- Closes the service window in the side of a hollow aluminium mast, and carries the connector of the leads inside.
- Datum: the window's centre on the mast's outer face.
- Window: 36 mm wide, 58 mm high. The face is 100 mm wide with R6 corners, and its wall is 3 mm thick.
- Screw ports inside the mast fill the space beyond 30 mm either side.
- Room: 53 mm up to a collar, 115 mm down to a plinth.
- Connector: 26 × 44 × 24 mm, glued to the hatch's back. It comes out with it.
- Seal: a rubber sheet, 1.5 mm thick, squeezed to 1.2 mm. It tends to stick after a summer.
- Rain and sun; a smooth outside. Opened rarely, with a hexagon key.
- 150 a year.

A flat cover over a flat face needs no more than laser-cut sheet. I take 3 mm of 5052: it is thick enough for M3 countersinks, so the screws lie flush, and stiff enough to press the rubber between them.

The plate is 88 mm wide, which is the flat part of the mast's face, and 90 mm high. That leaves at least 16 mm of seal round the window.

Four screws stand 24 mm either side of the centre, midway between the window's edge at 18 mm and the ports at 30 mm. Their tips have free space behind the wall. In height they are 74 mm apart, clear of the window.

A notch in the front edge doesn't let a finger lift the plate off stuck rubber: the rubber runs on behind the notch to the plate's edge, so a finger finds nothing to hook under. Instead, the plate has an M3 thread right through, 31 mm ahead of the window's centre at mid-height. I ask the rubber's designer for a 3.4 mm hole behind it, which leaves 11 mm of seal between hole and window. One of the hatch's own M3 × 8 screws, driven in there with the same key, then bears on the mast's wall. Of its 8 mm, the head takes 1.9, the plate 3 and the rubber's gap 1.2, so it pushes the plate off by nearly 2 mm.

The part in CadQuery (millimetres):

```python
"""Mast hatch. With a jacking thread near its front edge.
Its back is at z = 0, which lies 1.2 mm outside the mast's face, on the squeezed rubber; z points outward, y up, and the front edge is at -x."""

import cadquery as cq

CLEARANCE = {2: 2.4, 3: 3.4, 4: 4.5, 5: 5.5, 6: 6.6, 8: 9}
HATCH = (88, 90, 3)
HATCH_SCREWS = (48, 74)
HATCH_JACK_AT = (-31, 0)  # M3 thread; a hatch screw driven in here pushes the plate off stuck rubber

result = (
    cq.Workplane("XY")
    .box(*HATCH, centered=(True, True, False))
    .edges("|Z")
    .fillet(5)
    .faces(">Z")
    .workplane()
    .pushPoints([HATCH_JACK_AT])
    .hole(3)
    .faces(">Z")
    .workplane()
    .rarray(*HATCH_SCREWS, 2, 2)
    .cskHole(CLEARANCE[3], 2.24 * 3, 90)  # For an ISO 10642 head, 2.24 d across.
)
```
